Three solder joints carry up to 8.4 V above the anodised floor of a small aluminium case. They need a barrier that stays put. Sizes in mm, in the case's x and z.
- Floor at z 3.1, flat from x 0.6, where it steps down, to x 3.6, where a rubber flange begins. Side walls are 5.6 apart.
- Joints at x 2.95 on the underside of a board at z 5.0; the cores there hang down to z 4.1.
- Fitted by hand before the case is closed, and kept through vibration and −10 to 45 °C.
- 20,000 a year.

An anodised floor is no reliable insulator, since one sharp solder tip can scratch through it. A PET film 0.05 thick withstands 8.4 V easily and takes almost none of the 1.0 between cores and floor. Adhesive holds it.

It measures 2.8 × 5.4, which covers the flat floor with 0.1 to spare on each side. So it neither climbs the walls nor lifts the rubber flange, and it still reaches 0.55 past the joints. Corners of R0.5 are less likely to peel. An etched flexible die, as label makers use, cuts this outline cheaply from adhesive sheet and holds it to about ±0.1. A steel-rule die holds only about ±0.25, and a film 5.65 wide would climb the walls.

The model, in build123d:

```python
"""Insulating film. The origin is the middle of its underside, at x 2.1, z 3.1 in the case."""

from build123d import *

FILM_L, FILM_W, FILM_R, FILM_T = 2.8, 5.4, 0.5, 0.05


def rounded_outline(corners):
    """A face through the corners (x, y, radius)."""
    with BuildSketch() as outline:
        Polygon(*[c[:2] for c in corners], align=None)
        for x, y, radius in corners:
            if radius:
                fillet(outline.vertices().sort_by_distance((x, y, 0))[0], radius)
    return outline.sketch


def film_corners(length, width, radius):
    return [(i * length / 2, j * width / 2, radius) for i, j in ((-1, -1), (1, -1), (1, 1), (-1, 1))]


outline = rounded_outline(film_corners(FILM_L, FILM_W, FILM_R))
thickness = FILM_T

with BuildPart() as piece:
    extrude(outline, thickness)

result = piece.part
```
